At each hip of a powered exoskeleton a cable has to be held clear of the moving thigh. The same piece must serve left and right, 300 a year.

Take the hip plate's outer face as datum. Two M4 screws come through it, 10 mm apart, one above the other. The hip axis lies 39 mm forward of them and 66 mm below their middle, and the thigh's eye turns there with a radius of 51 mm.

The cable, 5 mm thick, runs forward 45 mm above the datum. It is held by an M10 × 1 gland on the front side and guided behind it by a nylon bush of 9 mm outside diameter.

On the left hip a hand switch's back plate is screwed on top, 57 mm above the datum, by two M3 screws at the same 10 mm spacing. A hand may push the switch with 100 N, 84 mm above the datum. Sweat and rain splashes occur.

A square post does all of this: 18 × 18 mm and 57 mm tall, milled on end from 6061 bar and anodised. The section gives the gland's 12 mm hexagon a flat to seat on. The post is symmetrical about the cable's line, so turning it round makes it fit the other hip.

The foot has two M4 threads 9 mm deep, the top two M3 threads 6 mm deep. Both pairs end short of the cable's bore. That bore is 9 mm right through, which takes the bush, and its front end is tapped M10 × 1 for 6 mm.

Two cross holes of 11.5 mm, at 19 and 32 mm above the foot, take out about 10 g. At the lower one the push gives 100 N × 65 mm = 6.5 N m and about 20 MPa in the remaining walls, which is little for this alloy. Upright edges have a 2 mm radius.

CAD program (build123d, mm):

```python
"""Loom bracket, as it stands on the left hip: X to the rear, Y up, Z outward.

Z = 0 is the level of the cable's line; the foot, on the hip plate's outer face, lies at Z = -45.
"""

import math
from build123d import *

PITCH = {2: 0.4, 2.5: 0.45, 3: 0.5, 4: 0.7, 5: 0.8, 10: 1}
CORE = {2: 1.6, 2.5: 2.05, 3: 2.5, 4: 3.3, 5: 4.2, 10: 9}
GLAND = 10


def polar(r, angle):
    return r * math.cos(math.radians(angle)), r * math.sin(math.radians(angle))


BELL_Z = -45
LOOM_BRACKET, LOOM_SIZE, LOOM_END_Z, LOOM_GLAND_Z = (39, 66), 18, 12, 0
LOOM_SCREWS = [(LOOM_BRACKET[0], LOOM_BRACKET[1] + y) for y in (-5, 5)]
CUT = Mode.SUBTRACT
BELOW = (Align.CENTER, Align.CENTER, Align.MAX)


def outline(corners, radius=0):
    """A flat shape through corners (x, y) or (x, y, corner radius)."""
    with BuildSketch() as flat:
        Polygon(*[c[:2] for c in corners], align=None)
        for x, y, *own in corners:
            if r := own[0] if own else radius:
                fillet(flat.vertices().sort_by_distance((x, y, 0))[0], r)
    return flat.sketch


def panel(x0, y0, x1, y1, radius=0):
    return outline([(x0, y0), (x1, y0), (x1, y1), (x0, y1)], radius)


def prism(sketch, z0, z1, mode=Mode.ADD, plane=Plane.XY):
    extrude(plane.offset(z0) * sketch, amount=z1 - z0, dir=plane.z_dir, mode=mode)


def on(points, z, way=1, turned=0):
    """Places at height z whose own Z points up (1) or down (-1), after turning the pattern."""
    return [Rot(0, 0, turned) * Location((x, y, z), (0 if way > 0 else 180, 0, 0)) for x, y in points]


def facing(point, direction):
    return Plane(origin=point, z_dir=direction).location


def sideways(x, y, angle, z):
    """A place on a side wall, looking out at an angle in the XY plane."""
    return facing((x, y, z), (*polar(1, angle), 0))


def drill(places, d, depth):
    with Locations(*places):
        Cylinder(d / 2, depth, align=BELOW, mode=CUT)


def tap(places, d, depth, blind=True):
    drill(places, d, depth)
    if blind:
        drill(places, CORE[d], depth + 2.5 * PITCH[d])


def loom_gland():
    return sideways(-LOOM_SIZE / 2, 0, 180, LOOM_GLAND_Z)


half = LOOM_SIZE / 2
screws = [(x - LOOM_BRACKET[0], y - LOOM_BRACKET[1]) for x, y in LOOM_SCREWS]
with BuildPart() as bracket:
    prism(panel(-half, -half, half, half, 2), BELL_Z, LOOM_END_Z)
    drill([sideways(0, half, 90, z) for z in (-13, -26)], 11.5, LOOM_SIZE)
    tap([loom_gland()], GLAND, 6, blind=False)
    drill([loom_gland()], CORE[GLAND], LOOM_SIZE)
    tap(on(screws, BELL_Z, -1), 4, 9)
    tap(on(screws, LOOM_END_Z), 3, 6)

result = bracket.part
```
